I need the lever that holds a drive wheel of our robot, two per robot, 6,000 a year, ideally one part for both sides. Zero is the wheel's axle; y backwards, z up, x from the lever's middle plane.

The motor's axle is 15 mm round with two flats 12 apart and must not turn: peak torque is 25.5 N m. The tyre carries about 155 N, 50 mm outboard. The lever swings 4.5 degrees each way on a 16 mm shaft at y -112, z 10, in two flanged bushes, 18 outside and 12 long, whose flanges stand 30 mm apart.

On top, at z 25, a steel plate reaches forward to a castor. The castor swivels about y -170, 23 mm inboard; its wheels reach 48 mm from there at z -5, less above that, and end at z 5. A track roller sits on the inboard face at y -30, z 10; its 6 mm stud has 8 mm of plain shank, then 8 of M6. The mill can spare one setup.

The bushes' flanges set the width, so I start from 30 mm square bar in 6061-T6 and saw it to length. The front is mitred at 35 degrees: the top reaches y -140 to carry the castor's plate, while the underside starts at y -119, back from the castor's wheels.

The axle enters a slot from below, 15.2 mm wide and 11 deep. Its upper flat bears on the slot's floor, and the lower one stands 1 mm out of the bar, so a clamp pulled up by four M5 screws grips the flats. Over the slot 19 mm of bar remain: the motor's torque puts 25.5 N m / (30 x 19² / 6 mm³) = 14 MPa on them. The clamp's screws bend them more. Tightened to 3 N m, each pulls with about 3 kN, and the two on either side sit 16 mm from the axle's middle: at most 6 kN x 16 mm = 96 N m, or 53 MPa. Together that is 67 MPa, against a yield of about 240. The four screws press the 9 mm wide flats with 12 kN, which holds 12 kN x 9 mm / 3 = 36 N m before an edge lifts, more than the motor's peak.

Slot and clamp threads are milled in one setup from below. The reamed 18 mm pivot bore, four M5 holes on top and the roller's hole are made in a jig. The roller's hole goes right through, with a plain seat at each end and M6 between, so the same part fits both sides.

The model, in FreeCAD:

```python
"""Wheel carrier."""

import math
import FreeCAD as App
import Part
from FreeCAD import Vector

WHEEL_D = 140
AXLE_Z = WHEEL_D / 2
AXLE_D = 15
AXLE_FLATS = 12
PIVOT = (-112, 80)
ROLLER_AT = (-30, PIVOT[1])
ROLLER_STUD_D = 6
CARRIER_W, CARRIER_Y, CARRIER_MITRE = 30, (-130, 24), 35  # square bar; the mitred nose clears the castor
CARRIER_Z = (PIVOT[1] - CARRIER_W / 2 - AXLE_Z, PIVOT[1] + CARRIER_W / 2 - AXLE_Z)  # over the axle
AXLE_SLOT, AXLE_THREAD, AXLE_DRILL = AXLE_D + 0.2, 17, 22
AXLE_SCREWS = tuple((x, y) for x in (-8, 8) for y in (-16, 16))
CASTOR_ARM_SCREWS = tuple((x, y) for x in (-8, 8) for y in (-126, -62))
ARM_THREAD, ARM_DRILL = 12, 15  # blind threads under the castor arms
PIVOT_D = 16
BUSH_WALL = 1
X = Vector(1, 0, 0)
Z = Vector(0, 0, 1)


def slope(degrees):
    return math.tan(math.radians(degrees))


def block(x0, x1, y0, y1, z0, z1):
    return Part.makeBox(x1 - x0, y1 - y0, z1 - z0, Vector(x0, y0, z0))


def turned(profile):
    """A solid of revolution about z, from corners (radius, z)."""
    points = [Vector(r, 0, z) for r, z in profile]
    face = Part.Face(Part.makePolygon(points + points[:1]))
    return face.revolve(Vector(0, 0, 0), Z, 360)


def holes(shape, places, way, d, depth):
    for at in places:
        shape = shape.cut(Part.makeCylinder(d / 2, depth, Vector(*at), way))
    return shape


def level(points, z):
    return [(x, y, z) for x, y in points]


LEAD_IN = 0.5


def bore(shape, at, d, length, way=Z):
    """A hole with a lead-in at each end."""
    r, c = d / 2, LEAD_IN
    profile = [(0, 0), (r + c, 0), (r, c), (r, length - c), (r + c, length), (0, length)]
    tool = turned(profile)
    tool.Placement = App.Placement(Vector(*at), App.Rotation(Z, way))
    return shape.cut(tool)


def blind_threads(shape, places, way, d, depth, drill):
    shape = holes(shape, places, way, d, depth)
    return holes(shape, places, way, {5: 4.2, 6: 5}[d], drill)


half, (front, back), (under, top) = CARRIER_W / 2, CARRIER_Y, CARRIER_Z
lean, roller = half * slope(CARRIER_MITRE), (ROLLER_AT[0], ROLLER_AT[1] - AXLE_Z)

side = [(front + lean, under), (back, under), (back, top), (front - lean, top)]
points = [Vector(-half, y, z) for y, z in side]
carrier = Part.Face(Part.makePolygon(points + points[:1])).extrude(X * CARRIER_W)
carrier = carrier.cut(block(-half, half, -AXLE_SLOT / 2, AXLE_SLOT / 2, under, AXLE_FLATS / 2))
carrier = bore(carrier, (-half, PIVOT[0], PIVOT[1] - AXLE_Z), PIVOT_D + 2 * BUSH_WALL, CARRIER_W, X)
carrier = blind_threads(carrier, level(AXLE_SCREWS, under), Z, 5, AXLE_THREAD, AXLE_DRILL)
carrier = blind_threads(carrier, level(CASTOR_ARM_SCREWS, top), -Z, 5, ARM_THREAD, ARM_DRILL)
carrier = holes(carrier, [(-half, *roller)], X, ROLLER_STUD_D, CARRIER_W)  # a seat for either hand, and the thread between them

result = carrier
Part.show(result)
```
